This plate ties wheels, castors and column of a 73 kg lobby robot together, 55 mm above the floor; 60 are needed a year. Positions count from the axle's centre, x across and y rearward. Two 12 mm walls carry the column at x = ±132, on M6 screws at y = -89, -54, 61 and 119, and castor pillars on M5 screws at (±52, ±225) and (±184, ±142) bring in up to 720 N. Room is needed for 200 × 40 tyres at x = ±180, 80 mm square gearmotors along the axle that sink 10.5 mm, castors swinging in 131 mm circles at (±134, ±202), 25 mm springs at (±132, 93), 5 × 24 pivot ears at (±121, -110) and an 8 mm stop screw at (0, 65). Shell brackets need M5 threads at x = ±176 and ±188, y = ±118, and a floor sensor looks down at (0, 265), its holder on M3 threads at (±15, 237). The shell above is 438 × 580 with 58 mm corners.

Nearly everything here is a hole in a flat plate, so it is laser cut from 5 mm S235 and tapped; 60 a year pay for no press tool. Its outline follows the shell.

The wheel windows are 48 × 204 mm, which leaves 4 mm beside each tyre and a 15 mm rim outside it. The gearmotor windows run into them and are 94 mm long, so an 80 mm gearbox can swing as it sinks. Across the axle only two 15 mm rims and a 10 mm middle web remain. That is acceptable because the walls are screwed down on both sides of the gap and bridge it.

The castor wells are 136 mm across, 2.5 mm clear all round, and the spring holes 34 mm. Two 96 × 110 windows on the centre line save weight and let cooling air in. The 5 mm thickness also gives the M5 bracket threads a full diameter of engagement.

CAD program (CadQuery, mm):

```python
"""Chassis plate. Motors, wheels, springs and pivot ears come up through its windows.
Its underside is z = 0. The axle lies at y = -25, so each y here is 25 less than when counted from the axle."""

import cadquery as cq

AXLE_Y, WHEEL_D = -25, 200
CLEAR = {3: 3.4, 4: 4.5, 5: 5.5, 6: 6.6, 8: 9, 10: 10.5}
CHASSIS_T = 5
CASTOR_GRID = (268, 404)
CASTOR_WELL = 136
DRIVE_X = 126
DRIVE_WALL = (12, 95)
DRIVE_SCREWS_Y = (-79, 36, 94)
DRIVE_SLOT = (AXLE_Y - 45, AXLE_Y + 49)
WHEEL_X = 160
WHEEL_W = 40
BATTERY_Y = -175
TRAY_PILLARS = [(s * x, y) for s in (-1, 1) for x, y in ((52, -250), (184, -167))]
PLINTH_SCREWS_Y = (-143, 93)
PLINTH_FOOT = (176, 188)
PIVOT_Y = -135
PIVOT_EAR = 24
PIVOT_PLAY = 0.5
NOSE_SCREW_Y = -114
PIVOT_BUSH = (8, 12, 12, 16, 2)  # ISO 2795: bore, outside, length, diameter and thickness of the flange
PIVOT_X = DRIVE_X - PIVOT_BUSH[4] - PIVOT_PLAY
DROOP_Y = 40
DROOP_SLOT = (20, 10)
SPRING_X = DRIVE_X + DRIVE_WALL[0] / 2
SPRING_Y = 68
SPRING_ROOM = 34
FLOOR_WINDOW = (32, 18)
FLOOR_SCREWS = [(-15, 26), (15, 26)]
REAR_FLOOR_Y = 238
TRAY_PLAN = (219, 290, 5, 58)  # half width, reach from the axle, bulge and corner radius, alike at both ends


def grid(wide, high=None, x=0, y=0):
    """The four corners of a rectangle."""
    return [(x + i * wide / 2, y + k * (high or wide) / 2) for i in (-1, 1) for k in (-1, 1)]


def plan(half, reach, bulge, corner):
    """The plate's outline about the axle: straight sides, round corners, and a bulged face at each end."""
    return (
        cq.Workplane("XY", origin=(0, AXLE_Y, 0))
        .moveTo(-half, bulge - reach)
        .threePointArc((0, -reach), (half, bulge - reach))
        .lineTo(half, reach - bulge)
        .threePointArc((0, reach), (-half, reach - bulge))
        .close()
        .extrude(CHASSIS_T)
        .edges("|Z")
        .fillet(corner)
    )


def windows(spots, wide, high, corner):
    """Round-cornered blocks to cut from the plate."""
    return cq.Workplane("XY").pushPoints(spots).rect(wide, high).extrude(CHASSIS_T).edges("|Z").fillet(corner)


def half_turned(spots):
    """The same places at the other end of the base."""
    return [(-x, 2 * AXLE_Y - y) for x, y in spots]


def at_both_ends(spots):
    return spots + half_turned(spots)


def plinth_foot_spots():
    return [(s * x, y) for s in (-1, 1) for x in PLINTH_FOOT for y in PLINTH_SCREWS_Y]


def drive_wall_spots(*more):
    return [(s * (DRIVE_X + DRIVE_WALL[0] / 2), y) for s in (-1, 1) for y in (*DRIVE_SCREWS_Y, *more)]


def spring_spots(x=SPRING_X):
    return [(-x, SPRING_Y), (x, SPRING_Y)]


wheel_spots = [(s * (WHEEL_X + WHEEL_W / 2), AXLE_Y) for s in (-1, 1)]
drive_spots = [(s * (WHEEL_X / 2 + 5), sum(DRIVE_SLOT) / 2) for s in (-1, 1)]
pivot_spots = [(s * (PIVOT_X - CHASSIS_T / 2), PIVOT_Y) for s in (-1, 1)]

plate = (
    plan(*TRAY_PLAN)
    .cut(windows(wheel_spots, WHEEL_W + 8, WHEEL_D + 4, 6))
    .cut(windows(drive_spots, WHEEL_X, DRIVE_SLOT[1] - DRIVE_SLOT[0], 3))
    .cut(windows(pivot_spots, 2 * CHASSIS_T, PIVOT_EAR + 10, 2))
    # lightening windows; cooling air enters by them
    .cut(windows(at_both_ends([(0, BATTERY_Y)]), 96, 110, 20))
)

plate = (
    plate.faces(">Z")
    .workplane(origin=(0, 0, CHASSIS_T))
    .pushPoints(spring_spots())
    .hole(SPRING_ROOM)
    .pushPoints([(0, DROOP_Y)])
    .slot2D(*DROOP_SLOT, 90)
    .cutThruAll()
    .pushPoints(grid(*CASTOR_GRID, y=AXLE_Y))
    .hole(CASTOR_WELL)
    .pushPoints(drive_wall_spots(NOSE_SCREW_Y))
    .hole(CLEAR[6])
    .pushPoints(at_both_ends(TRAY_PILLARS))
    .hole(CLEAR[5])
    .pushPoints(plinth_foot_spots())
    .hole(5)
)

# the floor sensor's window and its holder's two threads
plate = (
    plate.faces(">Z")
    .workplane(origin=(0, 0, CHASSIS_T))
    .pushPoints([(0, REAR_FLOOR_Y + 2)])
    .slot2D(*FLOOR_WINDOW, 90)
    .cutThruAll()
    .pushPoints([(-x, REAR_FLOOR_Y - y) for x, y in FLOOR_SCREWS])
    .hole(3)
)

result = plate
```
